We need the floor that carries a spraying drone's electronics and the back of its nose shell. Measure from the centreline and from the front cross beam's two M6 threads, which are 60 mm out on each side. Two more M6 threads lie under the side beams, 193 out and 115 behind. The landing legs' rails lie under the same beams, from 125 behind.

Units on two M4 screws 40 mm apart:
- on top: at the centre, 65 behind; 108 out on each side, 69 behind; at the centre, 169 ahead
- below: at the centre, 95 ahead

A finned heat sink hangs below on M5 screws 132 out and 152 behind. Its fins lie 108 to 130 behind and need a way out for warm air. Power leads come up 152 behind. The battery bay starts 177 behind and must be walled off. The wall's rear face must be flush with the heat sink's back, 173 behind: the power box's cover closes on foam against both, up to 13 above the beams' underside. The nose's cheeks stand at 45° in plan and lean outwards by 6° towards the top. Each needs two 4.2 mm tapping screws about 197 out and 101 ahead, 24 and 54 above the beams' underside.

About 2.5 kg sits 150 ahead of the beam, at 2.5 g. We build 300 a year.

Everything hangs from one level, so a single sheet can be floor, rear wall and nose fixing. I cut it by laser from 2.5 mm 5052-H32, which bends without cracking, and fold it on the brake. No tooling is needed for 300 a year.

The overhang gives 2.5 × 9.81 × 2.5 × 0.15 = 9.2 N m. Just ahead of the beam the sheet is 290 mm wide, so the stress is 9,200 / (290 × 2.5² / 6) = 30 MPa. Beside the windows further forward it is about the same.

- The rear edge turns up into a bulkhead 137 mm high, which stiffens the back and walls off the batteries. I leave it whole: no lead passes through it, and two windows of 34 × 30 mm would save only 13 g and open into their bay.
- Two tabs of 42 × 66 mm turn up at nearly 84° to lie flat behind the cheeks.
- Ears reach out to the side beams only where the screws are. They end 124 mm behind, which leaves 1 mm to the legs' rails; at 125 mm they would lie hard against them.
- Two slots of 120 × 20 mm lie over the fins, and two of 112 × 22 mm pass the leads. The lead slots end 5 mm from the rear bend, and cut whole they would be pulled out of shape on the brake: they need 2.5 × 2.5 + 2.5 = 8.75 mm. So I cut them 4 mm short at the rear, 18 mm wide and 9 mm from the bend, and mill them out to 22 mm after folding. The program shows them finished; the laser's drawing must have them at 18 mm.
- Two windows of 84 × 76 mm lighten the front.

CAD program (CadQuery, mm):

```python
"""Avionics deck. Ahead is -y, and the front cross beam's threads lie at y = -365.
The part's z = 0 is the sheet's underside, 2.5 mm below the beams; the constants count heights from the ground."""

from math import acos, degrees, hypot
import cadquery as cq

ARM_Z = 866
CORNER_Y = {-1: -338, 1: 238}
BEAM_H = 90
SIDE_X = 193
CROSS_OUT = 27
FRAME_LOW = ARM_Z - BEAM_H / 2
SIDE_Y = (CORNER_Y[-1] + CORNER_Y[1]) / 2
DECK_EAR = 200
DECK_SCREW_X = 60
NOSE_WALL = 3
CHEEK = ((95, -582, 920), (0.7, -0.7, -0.11))
DECK_T, DECK_BACK, BULKHEAD_H, TAB_FROM, TAB_TO, TAB_H, TAB_SCREWS = 2.5, -197, 132, 176, 206, 66, (22, 52)
DECK_Z = FRAME_LOW - DECK_T
AVIONICS = {"Flight controller": ((0, -300), (96, 70, 30)), "RTK radio": ((-108, -296), (70, 66, 24)), "CAN hub": ((108, -296), (70, 66, 18)),
            "Front radar": ((0, -534), (100, 40, 84))}
UNIT_SCREW, VISION_Y, DECK_LEADS = 20, -460, (64, -213)
SINK_Y = -231
SINK_BASE = 4
SINK_FIN = 22
SINK_PORT = (132, -213)
DECK_SLOT = (112, 22)
TRAY_X = 174
CLEAR = {3: 3.4, 4: 4.5, 5: 5.5, 6: 6.6, 8: 9, 10: 10.5}
BOTH = (-1, 1)


def tab_edge():
    """Where the deck bends up behind a cheek: the edge's ends, and the angle."""
    normal = cq.Vector(*CHEEK[1]).normalized()
    origin = cq.Vector(*CHEEK[0]) - normal * (NOSE_WALL + 2 * DECK_T)
    ends = []
    for x in (TAB_TO, TAB_FROM):
        start = cq.Vector(x, 0, DECK_Z + 2 * DECK_T)
        ends.append((x, (origin - start).dot(normal) / normal.y))
    return ends[0], ends[1], degrees(acos(-normal.z))


def fold(start, end, angle, panel):
    """A flange that leaves to the left of an edge; the inner radius is one thickness."""
    along = (end[0] - start[0], end[1] - start[1], 0)
    centre = 2 * DECK_T
    bend = (
        cq.Workplane("XZ")
        .rect(hypot(*along), DECK_T, centered=False)
        .revolve(angle, (0, centre, 0), (1, centre, 0))
    )
    flange = bend.union(panel.rotate((0, 0, centre), (1, 0, centre), angle))
    edge = cq.Plane(origin=(*start, 0), xDir=along, normal=(0, 0, 1))
    return cq.Workplane(obj=flange.val().moved(cq.Location(edge)))


def windows(x, y, w, h, r):
    """A pair of rounded windows, one on each side."""
    return (
        cq.Workplane("XY")
        .pushPoints([(side * x, y) for side in BOTH])
        .rect(w, h)
        .extrude(DECK_T)
        .edges("|Z")
        .fillet(r)
    )


outer, inner, angle = tab_edge()
TAB_W = hypot(inner[0] - outer[0], inner[1] - outer[1])
DECK_SCREWS = [(s * DECK_SCREW_X, CORNER_Y[-1] - CROSS_OUT) for s in BOTH] + [(s * SIDE_X, SIDE_Y - DECK_EAR) for s in BOTH]
UNIT_SCREWS = [(x + side * UNIT_SCREW, y) for side in BOTH for x, y in [at for at, _ in AVIONICS.values()] + [(0, VISION_Y)]]

# Half the outline; a third number rounds that corner
# The ears end 1 mm short of the legs' rails
wide, ear = TRAY_X - 4, SIDE_Y - DECK_EAR
half = [(wide, DECK_BACK), (wide, ear + 9, 3), (SIDE_X + 12, ear + 9, 4), (SIDE_X + 12, ear - 12, 4), (wide, ear - 12, 3), (145, -385, 10), (outer[0] - 12, outer[1] + 12), outer, inner,
        (inner[0] - 7, inner[1] + 7, 2), (88, -552, 8)]

deck = (
    cq.Workplane("XY")
    .polyline([c[:2] for c in half] + [(-c[0], c[1]) for c in reversed(half)])
    .close()
    .extrude(DECK_T)
)
for x, y, r in [c for c in half if len(c) == 3]:
    deck = (
        deck.edges("|Z")
        .filter(lambda e: hypot(abs(e.Center().x) - x, e.Center().y - y) < 0.01)
        .fillet(r)
    )

deck = deck.pushPoints(DECK_SCREWS).circle(CLEAR[6] / 2).cutBlind(DECK_T)
deck = deck.pushPoints(UNIT_SCREWS).circle(CLEAR[4] / 2).cutBlind(DECK_T)
deck = deck.pushPoints([(side * SINK_PORT[0], SINK_PORT[1]) for side in BOTH]).circle(CLEAR[5] / 2).cutBlind(DECK_T)
deck = (
    deck.cut(windows(*DECK_LEADS, *DECK_SLOT, DECK_SLOT[1] / 2 - 1))     # as finished: cut 4 mm short at the rear, and milled out after folding
    .cut(windows(92, -445, 84, 76, 14))
    .cut(windows(72, SINK_Y - SINK_BASE - SINK_FIN / 2 - 2, 120, SINK_FIN - 2, 6))     # lets the air out of the heat sink's fins
)

tab = (
    cq.Workplane("XY")
    .rect(TAB_W, TAB_H, centered=False)
    .pushPoints([(TAB_W / 2, up) for up in TAB_SCREWS])
    .circle(CLEAR[3] / 2)
    .extrude(DECK_T)
)
tab = fold(outer, inner, angle, tab)

bulkhead = cq.Workplane("XY").box(2 * wide, BULKHEAD_H, DECK_T, centered=False)     # whole, to wall off the batteries
bulkhead = fold((-wide, DECK_BACK), (wide, DECK_BACK), 90, bulkhead)

result = deck.union(tab).union(tab.mirror("YZ")).union(bulkhead)
```
